One shaft carries a servo motor's rotor, brake and encoder and drives a reducer pinion: 88 N m peak, 3,000 r/min, with 1,800 N across it 40 mm in front of the mounting face. From that face, forward positive, the pinion's 32 mm seat with a 10 × 8 key and M12 thread ends at 62, and the pinion must clear a pilot 4 mm high. A 35 mm lip seal runs from −3 to 4. Bearings sit at −27 to −9 (40 mm bore, held by a circlip) and −259 to −243 (30 mm). The rotor's sleeve, 46 mm bore with a 14 × 9 key, lies at −175.2 to −38.8. The brake's hub, 36 mm bore with a 10 × 8 key, lies at −212 to −195. A hollow encoder shaft with a 1:10 taper, 9 mm at −268, is drawn on by an M4 screw. 4,000 yearly.

The rotor's sleeve, the hub and the rear bearing go on from the rear, so the seats fall from 46 to 36 to 30 mm behind a 53 mm collar that locates the sleeve. C45 is turned, hardened only under the seal's lip, and ground on all seats in one holding, between centres. So both ends have a 60° centre: 14 mm wide at the M12 thread, and 6 mm wide at the mouth of the rear end's M4 hole, where a bare hole would give the grinder's centre only a sharp edge to run on. The end face there is 7 mm wide, which leaves a rim of 0.5 mm. The centre takes the first 1.7 mm of the M4 thread, and 8.3 mm stay for the encoder's screw.

The 32 mm end is the weakest place. At its root, 5.5 mm before the face, 1,800 N × 34.5 mm gives 19 MPa of bending and 88 N m gives 14 MPa of shear. That is about 31 MPa together before notch factors, far under C45's yield. The step there also keeps the pinion 1.5 mm off the pilot.

The sleeve and hub seats are 0.06 mm over size for a press fit, and the bearing seats 0.015 mm. Behind the hub's seat the shaft drops to 35.6 mm, so the hub slides freely until its last 23 mm.

The part in build123d (millimetres):

```python
"""Shaft. z = 0 lies in the mounting face."""

import math
from functools import cache
from build123d import *

DRAFT = 1
LEAD_IN = 0.5
PRESS = 0.06
PITCH = {3: 0.5, 4: 0.7, 5: 0.8, 6: 1, 8: 1.25, 12: 1.75}
TAP_DRILL = {3: 2.5, 4: 3.3, 5: 4.2, 6: 5, 8: 6.8, 12: 10.2}
DRILL_POINT = 140
FLANGE_T = 20
PILOT_H = 4
FRAME_L = 188
FRAME_AT = -FLANGE_T
REAR_AT = FRAME_AT - FRAME_L
BRAKE_SEAT = 38
LAMINATIONS, LAMINATION_T, STACK_AT = 240, 0.5, -47
STACK_L = LAMINATIONS * LAMINATION_T
STACK_MID = STACK_AT - STACK_L / 2
SHAFT_D, SHAFT_OUT = 32, 62
END_THREAD, END_SINK_D = 25, 14  # M12 in the free end
KEY_W = 10
KEY_SINK = 5
KEY_FROM = 19
TRACK_D, TRACK_AT = 35, (-5, PILOT_H + 1.5)  # the shoulder keeps a pinion off the seal and the pilot
FRONT_BEARING, FRONT_BEARING_AT = (40, 80, 18), -27  # 6208
REAR_BEARING, REAR_BEARING_AT = (30, 62, 16), -259  # 6206
CLIP_D = 37.5
CLIP_GROOVE_W = 1.85
SHOULDER_D, COLLAR_D, COLLAR_L, CORE_SEAT_D, NECK_D = 48, 53, 6, 46, 42
CORE_KEY = (14, 9, 5.5, 80)  # width, height, depth in the shaft, length
HUB_SEAT_D, HUB_SEAT_L, WAIST_D, HUB_KEY_L = 36, 23, 35.6, 18
STUB_D, STUB_TAPER, STUB_AT = 9.8, 1 / 10, (-278, -260)  # mates with the encoder's 9 mm 1:10 taper
BALANCE_T = 5
MAGNET_ROWS = 4
MAGNET_L = 30
HOLDER_T = 1.2
HOLDER_PLAY = 0.1
CLIP_AT = FRONT_BEARING_AT + FRONT_BEARING[2]
ROW_L = HOLDER_T + MAGNET_L + HOLDER_PLAY
SLEEVE_L = MAGNET_ROWS * ROW_L + HOLDER_T + 2 * BALANCE_T
SLEEVE_AT = STACK_MID + SLEEVE_L / 2
BRAKE_GAP = 0.25
BODY_L = 29.2
ARMATURE_T = 7.5
HUB_L = 17
HUB_PILOT_L = 5
HUB_SETBACK = 2  # of its full teeth from the armature, which follows the linings as they wear
BODY_AT = REAR_AT - BRAKE_SEAT
POLE_AT = BODY_AT + BODY_L
ARMATURE_AT = POLE_AT + BRAKE_GAP
HUB_AT = ARMATURE_AT + ARMATURE_T + HUB_SETBACK - HUB_PILOT_L


def lean(height, angle=DRAFT):
    return height * math.tan(math.radians(angle))


def outline(points, plane=Plane.XY):
    """A closed outline through corners (x, y) or (x, y, radius)."""
    with BuildSketch(plane) as sketch:
        with BuildLine():
            Polyline(*[p[:2] for p in points], close=True)
        make_face()
        for radius in {p[2] for p in points if len(p) > 2}:
            wanted = [p[:2] for p in points if len(p) > 2 and p[2] == radius]
            fillet([v for v in sketch.vertices() if any(math.dist((v.X, v.Y), p) < 1e-4 for p in wanted)], radius)
    return sketch.sketch


def profile(points):
    """A half section through corners (radius, z), to be revolved about z."""
    return outline(points, Plane.XZ)


def drill_depth(size, thread):
    """Full-diameter depth of the drilled hole under a blind thread."""
    return thread + 1.6 * PITCH[size]


def drill_tip(d):
    return d / 2 / math.tan(math.radians(DRILL_POINT / 2))


@cache
def tapped(size, thread):
    """The room of a blind tapped hole, from z = 0 down."""
    r, core, depth = size / 2, TAP_DRILL[size] / 2, drill_depth(size, thread)
    with BuildPart() as hole:
        revolve(profile([(0, 1), (r, 1), (r, -thread), (core, -thread), (core, -depth), (0, -depth - drill_tip(2 * core))]), Axis.Z)
    return hole.part


def ring(bore, d, height):
    with BuildPart() as part:
        with BuildSketch():
            Circle(d / 2)
            Circle(bore / 2, mode=Mode.SUBTRACT)
        extrude(amount=height)
    return part.part


DOWN = (Align.CENTER, Align.CENTER, Align.MAX)


def top_plane(height, station=0):
    """On a piece that lies on the shaft's axis: a plane that looks up, with x along the shaft and y to the far side."""
    return Plane(origin=(0, height, station), x_dir=(0, 0, 1), z_dir=(0, 1, 0))


HUB_SHOULDER = HUB_AT + HUB_L
HUB_KEY_AT = HUB_SHOULDER - 2 - HUB_KEY_L / 2
BEARING_FIT = 0.015  # m5 seats
SHAFT_STEPS = [  # diameter and the station where it ends, from the free end back
    (SHAFT_D, TRACK_AT[1]), (TRACK_D, TRACK_AT[0]), (FRONT_BEARING[0] + BEARING_FIT, FRONT_BEARING_AT), (SHOULDER_D, SLEEVE_AT + COLLAR_L), (COLLAR_D, SLEEVE_AT),
    (CORE_SEAT_D + PRESS, SLEEVE_AT - SLEEVE_L), (NECK_D, HUB_SHOULDER), (HUB_SEAT_D + PRESS, HUB_SHOULDER - HUB_SEAT_L), (WAIST_D, REAR_BEARING_AT + REAR_BEARING[2]),
    (REAR_BEARING[0] + BEARING_FIT, STUB_AT[1]), (STUB_D, STUB_AT[0])]
KEYWAYS = [  # diameter of the seat, width, depth, front and rear station
    (SHAFT_D, KEY_W, KEY_SINK, SHAFT_OUT + KEY_W, KEY_FROM),
    (CORE_SEAT_D, CORE_KEY[0], CORE_KEY[2], STACK_MID + CORE_KEY[3] / 2, STACK_MID - CORE_KEY[3] / 2),
    (HUB_SEAT_D, KEY_W, KEY_SINK, HUB_KEY_AT + HUB_KEY_L / 2, HUB_KEY_AT - HUB_KEY_L / 2)]
STUB_THREAD, STUB_SINK_D = 10, 6  # M4 in the rear end, with a 60 degree centre at its mouth for grinding


def stub_r(station):
    return (STUB_D - STUB_TAPER * (STUB_AT[1] - station)) / 2


def shaft_points(stock=(0,) * len(SHAFT_STEPS)):
    """The shaft's outline from the free end back, with a lead-in on each step, and grinding stock if any is given."""
    points, start = [], SHAFT_OUT
    sizes = [0, *(d for d, _ in SHAFT_STEPS), 0]
    for k, ((d, end), more) in enumerate(zip(SHAFT_STEPS, stock)):
        r, step = d / 2, (d - sizes[k + 2]) / 2
        edge = LEAD_IN if step > 1 else step
        points += [(r - LEAD_IN, start), (r + more, start - LEAD_IN - more)] if sizes[k] < d else [(r + more, start)]
        r = stub_r(end + edge + more) if end == STUB_AT[0] else r
        points += [(r + more, end + edge + more), (r - edge, end)] if sizes[k + 2] < d else [(r + more, end)]
        start = end
    return list(dict.fromkeys((round(r, 3), round(z, 3)) for r, z in points))


with BuildPart() as part:
    revolve(profile([(0, SHAFT_OUT), *shaft_points(), (0, STUB_AT[0])]), Axis.Z)
    with Locations((0, 0, CLIP_AT)):
        add(ring(CLIP_D, COLLAR_D, CLIP_GROOVE_W), mode=Mode.SUBTRACT)
    for d, width, depth, front, rear in KEYWAYS:
        with BuildSketch(top_plane(d / 2 - depth, (front + rear) / 2)):
            SlotOverall(front - rear, width)
        extrude(amount=depth + 1, mode=Mode.SUBTRACT)
    with Locations((0, 0, SHAFT_OUT)):
        add(tapped(12, END_THREAD), mode=Mode.SUBTRACT)
        Cone(0, END_SINK_D / 2, lean(END_SINK_D / 2, 60), align=DOWN, mode=Mode.SUBTRACT)
    with Locations(Location((0, 0, STUB_AT[0]), (180, 0, 0))):
        add(tapped(4, STUB_THREAD), mode=Mode.SUBTRACT)
        Cone(0, STUB_SINK_D / 2, lean(STUB_SINK_D / 2, 60), align=DOWN, mode=Mode.SUBTRACT)

result = part.part
```
